- Wrist of a suction-cup arm: joins the arm to the sleeve that guides the cup's stem, and sets the angle between them over 90°.
- Datum: the wrist's pivot axis.
- Arm: a 12 mm bar with a domed end of 6 mm radius, flatted to its axis from that end to 22 mm past the pivot, where the full round begins again. The flat has two M5 threads, at the pivot and 15 mm along the bar. Screw washers are up to 10 mm across, and a key must reach the heads.
- Sleeve: 11.94 mm round and 25.5 mm long, with a 15 mm hexagon that rests on the wrist's front. It must be held without crushing, and come out for service.
- Behind the sleeve, a 10 mm washer on the stem travels back 15 mm and needs a clear way out.
- The set angle must hold against 1.0 N m at 3 g.
- Yearly need: 400.

A single pivot screw would rely on friction at a small radius. I add an arc slot of 15 mm radius, so the second M5 screw locks far from the pivot: 0.15 × 2000 × 0.015 = 4.5 N m at only 2 kN. The slot's ends stop the swing at 90°. Both lie in a 4 mm plate that bolts flat to the arm.

The sleeve's 12 mm bore runs 20.5 mm from the pivot. The block round it starts at 10.5 mm, clear of the washers, and leaves 4 mm under the bore. It is 28 mm long, and the through bore lets the stem's washer run out behind.

A 1.5 mm slit and two M4 screws, 13 mm apart, close the bore evenly on the sleeve. Plate, block and bore are milled in one piece from 6061-T6, so no joint between them can slip.

The model, in CadQuery:

```python
"""Small clamp."""

import math
import cadquery as cq

CLEAR = {3: 3.4, 4: 4.3, 5: 5.5, 6: 6.6}  # clearance drills
LEAD = 0.5  # lead-in at the sleeve's bore
EDGE = 0.5  # chamfer on the rims of the block and the slot
PIN_LEAD = 0.3
ARM = dict(d=12, length=94, face=5, flat=22, screws=15)
CLAMP_T, CLAMP_FOOT, CLAMP_TOP, CLAMP_BORE_Z, CLAMP_BEVEL, CLAMP_CORNER = 18, 10.5, 33.5, 20.5, 5, 4.5
CLAMP_SLIT, CLAMP_PINCH, CLAMP_PINCH_Z, CLAMP_PINCH_IN = 1.5, 4, 29.5, 7.5
FAN_SCREW, FAN_SWING, FAN_CORNER = 5, 90, 4
SMALL = dict(front=7, fan=21, plate=4, slot=ARM["screws"])
THROUGH = 200


def polar(radius, angle):
    return radius * math.cos(math.radians(angle)), radius * math.sin(math.radians(angle))


def pinch_places(size):
    return CLAMP_PINCH_IN - size["front"], size["fan"] - CLAMP_PINCH_IN


size = SMALL

front, fan, plate = size["front"], size["fan"], size["plate"]

block = (
    cq.Workplane("XY", origin=(-front, plate / 2, CLAMP_FOOT))
    .box(front + fan, CLAMP_T, CLAMP_TOP - CLAMP_FOOT, centered=(False, True, False))
    .edges("|Y and >Z")
    .chamfer(CLAMP_CORNER)
    .edges("|X and <Z")
    .chamfer(CLAMP_BEVEL)
    .faces("|Y")
    .edges("not <Z")
    .chamfer(EDGE)
)

toe = (FAN_CORNER - front, -math.sqrt(fan**2 - (front - FAN_CORNER) ** 2))
slot_in = size["slot"] - CLEAR[FAN_SCREW] / 2
slot_out = size["slot"] + CLEAR[FAN_SCREW] / 2
outline = (
    cq.Workplane("XZ", origin=(0, plate / 2, 0))
    .moveTo(fan, 0)
    .lineTo(fan, CLAMP_FOOT)
    .lineTo(-front, CLAMP_FOOT)
    .lineTo(-front, toe[1] + FAN_CORNER)
    .lineTo(*toe)
    .threePointArc(polar(fan, -45), (fan, 0))
    .close()
    .moveTo(0, 0)
    .circle(CLEAR[FAN_SCREW] / 2)
    .moveTo(*polar(slot_in, -FAN_SWING))
    .threePointArc(polar(slot_in, -FAN_SWING / 2), polar(slot_in, 0))
    .tangentArcPoint(polar(slot_out, 0), relative=False)
    .threePointArc(polar(slot_out, -FAN_SWING / 2), polar(slot_out, -FAN_SWING))
    .tangentArcPoint(polar(slot_in, -FAN_SWING), relative=False)
    .close()
    .extrude(plate / 2, both=True)
)
tube_side = outline.faces("<Y").val()
slot_rim = max(tube_side.innerWires(), key=lambda wire: wire.Length())
outline = outline.newObject(slot_rim.Edges()).chamfer(EDGE)

clamp = (
    block.union(outline)
    .copyWorkplane(cq.Workplane("ZY", origin=(-front, plate / 2, CLAMP_BORE_Z)))
    .hole(ARM["d"])
    .faces("<X")
    .edges("%CIRCLE")
    .chamfer(LEAD)
    .copyWorkplane(cq.Workplane("ZX", origin=(0, (plate + CLAMP_T) / 2, 0)))
    .pushPoints([(CLAMP_PINCH_Z, x) for x in pinch_places(size)])
    .cboreHole(CLAMP_PINCH, CLEAR[CLAMP_PINCH], CLAMP_T / 2)
    .faces("<Y")
    .edges("%CIRCLE")
    .chamfer(PIN_LEAD)
)
slit = cq.Workplane("XY", origin=(0, plate / 2, CLAMP_BORE_Z)).box(
    THROUGH, CLAMP_SLIT, CLAMP_TOP, centered=(True, True, False)
)

result = clamp.cut(slit)
```
